This upright plate ties a driverless stacker's mast to its drive end. Datum: floor and midline, (y,z) in mm. Two mast rails stand behind it, y ±299 to ±347, from z 80 past its top, and bring 9.6 kN·m. In front, a steered drive unit loaded with 6.8 kN hangs on ledges at z 315–335 and swings through the plate within y ±65, up to z 331. Ground clearance 30. Skirt inside ±359 to z 162; covers inside ±363 above; hood underside z 737. Covers fix by M5 at y 363, z 210, 510, 615, and y −363, z 615. Equipment, centre/span: M5 (85,650)/90, (±110,440)/52, (−110,540)/52, (110,540)/56, (322,585)/56, (−90,716)/52, (185,480)/52; M6 (−60,640)/134x98; M8 (−250,673)/40; M10 (265,386)/152; M12x1 for a height switch (291,635). Openings: 30 at (178,345); 12 at (−110,385); M6 clearance (±32.5,475), (±32.5,535). 300 yearly.

One plate has to join the rails, hold up the drive and carry the equipment, so I make it 15 mm S355, laser cut and then drilled and tapped in a jig. S355 welds readily to rails and ledges. The thickness gives an M10 thread one and a half diameters, and leaves 5 mm of steel on each side of the M5 holes tapped 12 deep into the plate's edges for the covers.

The drive unit swings through a portal 144 wide that reaches up to z 335, which clears its ±65 sweep by 7 mm a side. The portal's top corners have a 10 mm radius, as a sharp corner there would start cracks.

The outline follows the skirt to z 162, then steps out 4 mm to meet the covers. Its shoulders slope from z 665 at the flank to 737 at y 295. The slope crosses the rails, so the plate's support fades out over their width and does not end in one line across the flange.

The model, in FreeCAD:

```python
"""Bulkhead, drawn lying flat: X is the brief's y and Y its z; Z runs through the plate, from the drive's side at 0 to the rails' side at 15."""

import math
import FreeCAD as App
import Part
from FreeCAD import Vector

SIDES = (-1, 1)  # battery side, pump side
CLEARANCE = {3: 3.4, 4: 4.5, 5: 5.5, 6: 6.6, 8: 9, 10: 11, 12: 13.5, 16: 17}
PITCH = {3: 0.5, 4: 0.7, 5: 0.8, 6: 1, 8: 1.25, 10: 1.5, 12: 1.75, 16: 2, 20: 2.5}


def grid_of(dx, dy, centre=(0, 0)):
    return [(centre[0] + x, centre[1] + y) for x in sorted({-dx / 2, dx / 2}) for y in sorted({-dy / 2, dy / 2})]


FLOOR_GAP = 30
HALF_W = 365
DECK_Z = 162
SKIRT_T = 6
COVER_T = 2
COVER_SCREW_Z = (210, 510)
HOOD_SCREW_Z = 615
HOOD_LOW, RAMP_X, RAMP_ANGLE = 668, (-270, -125), 26
HOOD_TOP = HOOD_LOW + (RAMP_X[1] - RAMP_X[0]) * math.tan(math.radians(RAMP_ANGLE))
SENSOR_D = 12
HEIGHT_AT = (291, 635)
WALL_T, PORTAL_Y, SHOULDER = 15, 72, (295, 665)  # the shoulder slants across the rail, where its seam is ground out
WALL_TOP = HOOD_TOP - COVER_T
SHELF_Z = 335
ELBOW_AT = (178, 345)
ELBOW_HOLE = 30
WIRE_LEAD_AT = (-110, 385)
BATTERY = (230, 194, 478)
BATTERY_TOP = DECK_Z + BATTERY[2]
CLAMP_SCREWS = 40
CLAMP_HOLE = 33
CLAMP_Y = -250
COMB_Y = 25
COMB_T = 15
COMB_SCREW_Z = (475, 535)
COMB_SCREWS = [(s * (COMB_Y + COMB_T / 2), z) for s in SIDES for z in COMB_SCREW_Z]
CONTROLLER_AT, CONTROLLER_SCREWS = (-60, 640), (134, 98)
WALL_UNITS = {"Steering drive": ((85, 650), 90), "Main contactor": ((-110, 440), 52), "Pump contactor": ((110, 440), 52),
              "Main fuse": ((-110, 540), 52), "Converter": ((110, 540), 56), "Sounder": ((322, 585), 56), "Steering fuse": ((-90, 716), 52), "Pump fuse": ((185, 480), 52)}
PACK_AT, PACK_SCREW_Z, PACK_SCREWS = (-145, 265), 386, 152
WALL_TAPS = {
    5: [p for at, span in WALL_UNITS.values() for p in grid_of(span, 0, at)],
    6: grid_of(*CONTROLLER_SCREWS, CONTROLLER_AT),
    8: grid_of(CLAMP_SCREWS, 0, (CLAMP_Y, BATTERY_TOP + CLAMP_HOLE)),
    10: grid_of(PACK_SCREWS, 0, (PACK_AT[1], PACK_SCREW_Z)),
}
WALL_HOLES = {12: [WIRE_LEAD_AT], CLEARANCE[6]: COMB_SCREWS}
EDGE_TAP = 12
EDGE_SCREWS = [(HALF_W - COVER_T, z) for z in (*COVER_SCREW_Z, HOOD_SCREW_Z)] + [(COVER_T - HALF_W, HOOD_SCREW_Z)]


def outline(points):
    """A polygon."""
    corners = [Vector(x, y, 0) for x, y in points]
    return Part.Face(Part.makePolygon(corners + corners[:1]))


def both_sides(half):
    """A half outline and its mirror image about the first coordinate's zero."""
    return half + [(-x, y) for x, y in half[::-1]]


def holes(shape, d, points, depth):
    return shape.cut([Part.makeCylinder(d / 2, depth, Vector(x, y, 0)) for x, y in points])


def blind(shape, m, point, way, depth):
    """A blind tapped hole, with the tap drill three pitches deeper."""
    pitch = PITCH[m]
    shape = shape.cut(Part.makeCylinder(m / 2, depth, point, way))
    return shape.cut(Part.makeCylinder((m - pitch) / 2, depth + 3 * pitch, point, way))


X = Vector(1, 0, 0)


def make_bulkhead():
    low, high = HALF_W - SKIRT_T, HALF_W - COVER_T
    p = outline(both_sides([(PORTAL_Y, SHELF_Z), (PORTAL_Y, FLOOR_GAP), (low, FLOOR_GAP), (low, DECK_Z), (high, DECK_Z),
                            (high, SHOULDER[1]), (SHOULDER[0], WALL_TOP)])).extrude(Vector(0, 0, WALL_T))
    portal_corners = [Vector(s * PORTAL_Y, SHELF_Z, WALL_T / 2) for s in SIDES]
    p = p.makeFillet(10, [e for e in p.Edges if any(e.CenterOfMass.distanceToPoint(c) < 0.01 for c in portal_corners)])
    for d, points in {**WALL_TAPS, **WALL_HOLES, ELBOW_HOLE: [ELBOW_AT]}.items():
        p = holes(p, d, points, WALL_T)
    p = holes(p, SENSOR_D, [HEIGHT_AT], WALL_T)
    for y, z in EDGE_SCREWS:
        p = blind(p, 5, Vector(y, z, WALL_T / 2), X * -math.copysign(1, y), EDGE_TAP)
    return p


result = make_bulkhead()
Part.show(result)
```
